- Weather cover for an upright satellite antenna on a small drone's nose. It must let the signal through and hold the antenna down.
- Datum: floor of the round cup that it stands in. The cup's bore is 29.4 mm at the floor, opening slightly to its mouth at 6.7 mm.
- Inside: an amplifier under a round board, 26 mm across, top face at 12.8 mm. On it stands a coil, 22 mm across at its foot and 21.8 above, to 55.8 mm.
- Height available: 64.7 mm.
- A tumble throws the 15 g antenna up with about 3.4 N.
- Sun, dew and handling.
- One per aircraft, 3,000 a year.

The signal rules out metal, so this is a thin PC-ABS cap, moulded with 1.2 mm walls. Its sides lean about 0.55°, enough to draw it off a long core while staying close to the coil.

It is stepped. The collar, 29.1 mm across and up to 14 mm high, fits the cup with room for glue. Above it the tube is 26.6 mm, narrowing to 25.7 mm, which leaves about 0.8 mm round the coil at the top. The inner step, at 12.8 mm, lands on the rim of the antenna's board and laps it by 0.9 mm, so bonding the cover also holds the antenna.

Since the board sets the height, the lower rim stays 0.6 mm off the cup's floor. The mould's gate sits on that rim, and its stub then touches nothing. The closed top is at 61.7 mm, 4.7 mm above the coil inside.

The model, in CadQuery:

```python
"""Antenna cover."""

import math
import cadquery as cq

RIDGE_TOP = 44
ANTENNA_TOP = 107
CUP_FLOOR = RIDGE_TOP + 1.3
COVER_D, COLLAR_D, COLLAR_H, COVER_WALL = 26.6, 29.1, 14, 1.2
COVER_LIFT = 0.6  # the cover seats on the feed's board: its rim, which bears the gate's vestige, stays off the cup's floor
FEED_H = 12.8


def rounded(corners):
    """A face through corners (x, y, radius)."""
    points = [c[:2] for c in corners]
    face = cq.Sketch().polygon(points + points[:1])
    for x, y, r in corners:
        if r:
            face = face.reset().vertices(cq.selectors.NearestToPointSelector((x, y, 0))).fillet(r)
    return face.reset()


height, lean = ANTENNA_TOP - CUP_FLOOR, math.tan(math.radians(0.55))
collar, tube = COLLAR_D / 2, COVER_D / 2
top = tube - lean * (height - COLLAR_H)
profile = rounded([(collar - COVER_WALL, COVER_LIFT, 0), (collar, COVER_LIFT, 0), (collar - lean * COLLAR_H, COLLAR_H, 0.5), (tube, COLLAR_H + 1.2, 0), (top, height, 1.5), (0, height, 0),
                   (0, height - COVER_WALL, 0), (top - COVER_WALL, height - COVER_WALL, 0.5), (tube - COVER_WALL, FEED_H, 0), (collar - COVER_WALL - lean * FEED_H, FEED_H, 0)])
cover = cq.Workplane("XZ").placeSketch(profile).revolve(360, (0, 0, 0), (0, 1, 0))

result = cover
```
